Frame of the drive in a tube mixer that circles 1 kg at 1,800 rpm. Datum: motor axis at the frame's underside, z up, mm.
- Motor, 57 across, 36 long, hangs with its face at z 36: pilot 25 across, 2 high; four M4 threads on a 19 radius. Its lead leaves toward +y at z 7.
- Three ball bearings, 19×6, at radius 47, at −90°, 30° and 150°, upper faces at z 42. Each takes up to 55 N down.
- Two tension springs, 9 across, pass through at (±47,0), leaning 1.5 in 72. Each pulls 44.5 N up on a 3×18 cross pin centred at z 2.5.
- M5 screws from below at (−44,±66) and (44,±46).
- Drain pipes, 20 across, pass at (19,±73.5).
- On top: four cable clips, two earth lugs, M4.
- The motor's eccentric hub turns over the frame from z 44 up, reaching 18.5 from the axis; the motor's screw heads must stay below it.
- Room: x −65 to 70, y ±88.
- Mass 3.5 to 5 kg, to steady the instrument.
- 1,500 a year.

The mass requirement picks the material. In this room grey iron gives about 4.4 kg, while the same shape in aluminium would reach only 1.6 kg. Sand casting suits the thick block at this volume and asks for 1.5 degrees of draft.

The body is 124 × 170 × 42 mm. A pocket 68 mm across at its narrow end takes the motor from below, under a 6 mm deck, and a channel in the underside leads its cable out. Two bays in the short sides clear the drain pipes; the one at +y is wider, for the motor's lead.

The bearing seats are bored 19.025 mm, 6 mm deep, for bonding, and a 16 mm hole below leaves a shoulder under the outer ring only. Deck, motor pilot and seats are machined in one set-up, since their spacing decides how freely the drive turns.

The springs pass through 12 mm holes, which give them room to lean. Grooves 4 mm deep across the underside hold their pins.

CAD program (CadQuery, mm):

```python
"""Chassis."""

from math import cos, radians, sin, tan
import cadquery as cq

CHASSIS = (124, 170)
CHASSIS_R = 15
CHASSIS_H = 42
CHASSIS_DECK = 6
CAST_DRAFT = 1.5
POCKET_D, MOTOR_SEAT_D, MOTOR_PILOT, CABLE_WAY = 68, 60, 25, (20, 13)
BAYS, BAY_Y = [(19, 26, -1), (8, 48, 1)], 61.5  # for the drain pipes and the motor's lead: x, width, side
CHASSIS_SCREWS = [(x, s * y) for x, y in ((-44, 66), (44, 46)) for s in (-1, 1)]  # M5, from below
MOTOR_SCREWS, MOTOR_SINK = [(19, 0), (0, 19), (-19, 0), (0, -19)], (8.5, 2.5)
IDLERS = [(47 * cos(radians(a)), 47 * sin(radians(a))) for a in (-90, 30, 150)]
IDLER_BEARING = (8, 19, 11.5)
BEARING_W = 6
IDLER_CLEAR = 16
FIT = 0.025
IDLER_SEAT = IDLER_BEARING[1] + FIT
SEAT_LEAD = 0.4
SPRINGS = [(-47, 0), (47, 0)]
SPRING_HOLE = 12
ANCHOR_D, ANCHOR_L, ANCHOR_DEPTH = 3, 18, 4
CHASSIS_CLIPS = [(40, -50, 180), (-40, -50, 180), (-54, 56, 0), (-50, -19, 90)]  # screw, and the way the loop lies
CHASSIS_EARTHS = [(51, -34), (-55, 44)]


def chassis_casting(stock=0):
    """The iron chassis as cast, with so much stock on the faces that are machined."""
    less = (CHASSIS_H + stock) * tan(radians(CAST_DRAFT))
    sole = cq.Sketch().rect(CHASSIS[0] - 2 * less, CHASSIS[1] - 2 * less)
    for x, wide, side in BAYS:
        sole = (
            sole.push([(x, side * CHASSIS[1] / 2)])
            .rect(wide + 2 * less, CHASSIS[1] - 2 * (BAY_Y - less), mode="s")
            .reset()
        )
    # the mouths of the bays, the outer corners, and the inner corners of the bays
    sole = sole.vertices("(>Y or <Y) exc (>X or <X)").fillet(5 - less).reset()
    sole = sole.vertices("<X or >X").fillet(CHASSIS_R - less).reset()
    inner = cq.selectors.BoxSelector((-CHASSIS[0] / 3, -BAY_Y, -1), (CHASSIS[0] / 3, BAY_Y, 1))
    sole = sole.vertices(inner).fillet(5 + less).reset()
    iron = (
        cq.Workplane("XY", origin=(0, 0, -stock))
        .placeSketch(sole)
        .extrude(CHASSIS_H + 2 * stock, taper=-CAST_DRAFT)
    )

    cone = cq.Solid.makeCone(
        POCKET_D / 2 + 1.5, POCKET_D / 2, CHASSIS_H - CHASSIS_DECK + 3, cq.Vector(0, 0, -5), cq.Vector(0, 0, 1)
    )
    pocket = cq.Workplane(obj=cone).faces(">Z").edges().fillet(3)
    way = cq.Sketch().trapezoid(CABLE_WAY[0] + 4, CABLE_WAY[1] + 5, 82).vertices(">Y").fillet(4).reset()
    cable_way = (
        cq.Workplane("XZ", origin=(0, 0, (CABLE_WAY[1] + 5) / 2 - 5))
        .placeSketch(way)
        .extrude(-CHASSIS[1])
    )
    return iron.cut(pocket.union(cable_way))


def tapped(body, places, d, depth, drilled):
    """Cuts a blind thread at each place, down from the workplane, with the drilled hole under it."""
    core = {3: 2.5, 4: 3.3, 5: 4.2}[d]
    return body.pushPoints(places).hole(d, depth).pushPoints(places).hole(core, drilled)


def bearing_seat(body, places, clear, d, depth):
    """Cuts a seat with its lead-in at each place, down from the workplane."""
    return (
        body.pushPoints(places)
        .hole(clear)
        .pushPoints(places)
        .cskHole(d, d + 2 * SEAT_LEAD, 90, depth)
    )


def spring_seat(body, places):
    """Cuts a spring's hole at each place, and across it the groove in which its pin lies."""
    width = ANCHOR_D + 0.1
    return (
        body.pushPoints(places)
        .hole(SPRING_HOLE)
        .pushPoints(places)
        .slot2D(ANCHOR_L + width, width, 90)
        .cutBlind(-ANCHOR_DEPTH)
    )


def make_chassis():
    top = cq.Workplane("XY", origin=(0, 0, CHASSIS_H))
    underside = cq.Workplane(cq.Plane(origin=(0, 0, 0), xDir=(1, 0, 0), normal=(0, 0, -1)))

    motor_seat = cq.Workplane("XY").circle(MOTOR_SEAT_D / 2).extrude(CHASSIS_H - CHASSIS_DECK)
    chassis = chassis_casting().cut(motor_seat)

    chassis = (
        chassis.copyWorkplane(top)
        .pushPoints([(0, 0)])
        .hole(MOTOR_PILOT + 0.05)
        .pushPoints(MOTOR_SCREWS)
        .cboreHole(4.5, MOTOR_SINK[0], MOTOR_SINK[1])
    )
    chassis = bearing_seat(chassis, IDLERS, IDLER_CLEAR, IDLER_SEAT, BEARING_W)
    chassis = tapped(chassis, [at[:2] for at in CHASSIS_CLIPS + CHASSIS_EARTHS], 4, 10, 12.5)

    chassis = chassis.copyWorkplane(underside)
    chassis = tapped(chassis, CHASSIS_SCREWS, 5, 12, 15)
    return spring_seat(chassis, SPRINGS)


result = make_chassis()
```
